Plain bearings are needed for the propeller shafts of a small twin-screw boat, one at each end of each shaft's tube.

- Shaft: stainless steel, ground to 3.95 mm, 5,000 rpm either way.
- Tube: free-cutting brass, 12 mm outside round the forward bush. Bore: 6.00 mm. The same part must fit both ends.
- At the forward end the seat lies in an 8 mm counterbore, with 1.1 mm between it and the back of a seal. A grease port opens 7.3 mm behind the seat.
- At the after end the tube is 8 mm outside, and a nylon washer with a 4.3 mm bore passes on the propeller's push, up to 20 N at peak torque.
- Running play after fitting: 0.03 to 0.05 mm.
- Marine grease, with some water and grit.
- 16,000 a year.

The shaft's surface runs at pi x 3.95 mm x 83 rev/s = 1.0 m/s, with grease that may carry water. Phosphor bronze suits that and wears before the stainless shaft does. A plastic bush would swell or creep against so small a play.

The outside is 6.015 mm, for a light press in the 6 mm bore. An outside of 6.03 mm would be too heavy a press: at the after end it would put about 300 MPa of hoop tension in the tube's 1 mm wall, about the yield of free-cutting brass, and brass under such tension can crack in water. 6.015 mm halves the tension, to about 150 MPa, and still holds. The bore is 4 mm, 0.05 mm over the shaft, and closes by up to 0.008 mm when pressed in, which leaves at least 0.042 mm.

A flange of 7.8 x 1 mm stops the bush at its seat and fits the counterbore behind the seal. At the after end it takes the propeller's push: 20 N on 33 mm² is 0.6 MPa. The body is 6 mm long, which leaves the grease port open by 1.3 mm. A 0.3 mm chamfer starts the press. It is turned complete from bar.

The model, in FreeCAD:

```python
"""Shaft bush."""

import FreeCAD as App
import Part
from FreeCAD import Vector

SHAFT_D = 4
TUBE_BORE = 6
BUSH_L, BUSH_FLANGE, BUSH_FLANGE_T, BUSH_PRESS = 6, 7.8, 1, 0.015  # pressed in, a bore closes by 0.008 at most, which leaves the journal 0.042 of play


def turned(points):
    """A round piece from its half section (radius, z)."""
    corners = [Vector(x, 0, z) for x, z in points]
    profile = Part.Face(Part.makePolygon(corners + corners[:1]))
    return profile.revolve(Vector(0, 0, 0), Vector(0, 0, 1), 360)


r = (TUBE_BORE + BUSH_PRESS) / 2
bush = turned([(SHAFT_D / 2, -BUSH_FLANGE_T), (BUSH_FLANGE / 2, -BUSH_FLANGE_T), (BUSH_FLANGE / 2, 0), (r, 0), (r, BUSH_L - 0.3), (r - 0.3, BUSH_L),
               (SHAFT_D / 2, BUSH_L)])

result = bush
Part.show(result)
```
